A transformer core is wound from thin metal ribbon round a rectangular window. This piece lines the two long sides and one short side of that window, and the ribbon is wound directly on it.

- It sits on a former 183 mm long and 108 mm wide, with corners of 6.4 mm radius.
- Measured from the former's face at the lined short side, the rounded corners at the other end begin at 176.6 mm. That end must open later, so this piece must leave it and its corners free. A separate, removable liner covers them and laps about 17 mm inside the ends of this piece's legs.
- The ribbon is 142 mm wide, and both its edges must be backed.
- The piece may add at most 0.4 mm to a leg's thickness.
- It is annealed with the core at 360 °C for 2 h, then works at up to 110 °C in oil.
- It lies in the main alternating flux and must not form a closed turn round it.
- Needed: 3,000 a year.

One side of the window has to open, so the liner is a U and not a ring. Its legs stop where the far corners begin, 176.9 mm from the outside of its back.

The anneal at 360 °C rules out common plastics. Grain-oriented electrical steel survives it and loses little in the alternating flux. At 0.3 mm the sheet stays inside the 0.4 mm allowed on a leg. It is 142 mm wide, to back the ribbon from edge to edge.

The inside follows the former: 108 mm between the legs and 6.4 mm at the two corners. The outside radius is therefore 6.7 mm, which keeps the thickness even and gives the first ribbon a smooth bend.

The blank is a plain rectangle, cut by laser with the steel's grain along its length, because the loss is low only along the grain. Each corner is bent round a bar of slightly smaller radius, to allow for springback, because one sharp fold would not follow the radius. A press brake does not suit: the legs are longer than the 108 mm back, so the end of the first leg would meet the ram, about 205 mm above the bend, before the second corner was square. There are no holes or tabs: the ribbon wound outside traps the liner against the former.

The part in CadQuery (millimetres):

```python
"""Main liner. Lines both legs and the closed yoke: a U with the outside of its back at x = 0, the former's face at x = 0.3 and its legs toward +x."""

import cadquery as cq

RIBBON_W = 142
WINDOW_L, WINDOW_W, WINDOW_R = 183, 108, 6.4  # inside the liner, as the former
SHEET_T = 0.3
CORNER_X = WINDOW_L / 2 - WINDOW_R
YOKE_IN_X = -WINDOW_L / 2 - SHEET_T  # from the window's middle to the outside of the back, taken as negative

depth = CORNER_X - YOKE_IN_X
window = (
    cq.Workplane("XY", origin=(SHEET_T, 0, 0))
    .box(depth, WINDOW_W, RIBBON_W, centered=(False, True, False))
    .edges("|Z and <X")
    .fillet(WINDOW_R)
)
liner = (
    cq.Workplane("XY")
    .box(depth, WINDOW_W + 2 * SHEET_T, RIBBON_W, centered=(False, True, False))
    .edges("|Z and <X")
    .fillet(WINDOW_R + SHEET_T)
    .cut(window)
)

result = liner
```
